Please design the lid over the service opening in a spraying drone's hub. Take the hub's vertical axis as datum. The opening is 132 mm across, in a flat 2 mm deck. Six M3 threads wait in the deck on a 72 mm radius, at 30 degrees and every 60 from there.

The flight controller (90 g, on a 64 x 40 mm foam pad) sits in the middle of the lid and needs a flat, steady base. Six groups of leads come up at 50 mm radius, at 0 degrees and every 60. Each passes a bought oblong grommet for a 22 x 12 mm hole in 2 mm sheet, long side across the radius. Other electronics stand on the deck from 80 mm radius outwards. The lid lives under a canopy, in damp air, and comes off for repairs. We need 1,500 a year.

The grommets settle the thickness at 2 mm. In 6061-T6 that is also a steady base for a 90 g controller. A flat plate with holes needs no tool, so I laser cut it, deburr it and anodise it against the damp.

The outline is a twelve-sided plate, 158 mm across its corners before they are rounded to 10 mm. It stays inside the 80 mm radius where the other electronics begin, and still laps the deck by 10 mm at its flats. The six 3.4 mm screw holes lie at alternate corners, where there is most metal outside them: about 5 mm.

The six ports have 3 mm corners. At their inner edges about 27 mm of plate is left between neighbours, so the middle stays well tied to the rim. The grommets' lower lips fall inside the opening and don't hold the lid off the deck.

The model, in CadQuery:

```python
"""Hatch."""

import cadquery as cq

ARMS = 6
CLEARANCE = {3: 3.4, 4: 4.5, 5: 5.5, 6: 6.6}
PLATE_T = 2
HATCH_R = 79
HATCH_SCREW_R = 72
HATCH_PORT_R, HATCH_PORT = 50, (12, 22)

ports = (
    cq.Workplane("XY")
    .polarArray(HATCH_PORT_R, 0, 360, ARMS)
    .rect(*HATCH_PORT)
    .extrude(PLATE_T)
    .edges("|Z")
    .fillet(3)
)

hatch = (
    cq.Workplane("XY")
    .polygon(12, 2 * HATCH_R)
    .extrude(PLATE_T)
    .edges("|Z")
    .fillet(10)
    .cut(ports)
    .faces(">Z")
    .workplane(origin=(0, 0, PLATE_T))
    .polarArray(HATCH_SCREW_R, 30, 360, ARMS)
    .hole(CLEARANCE[3])
)

result = hatch
```
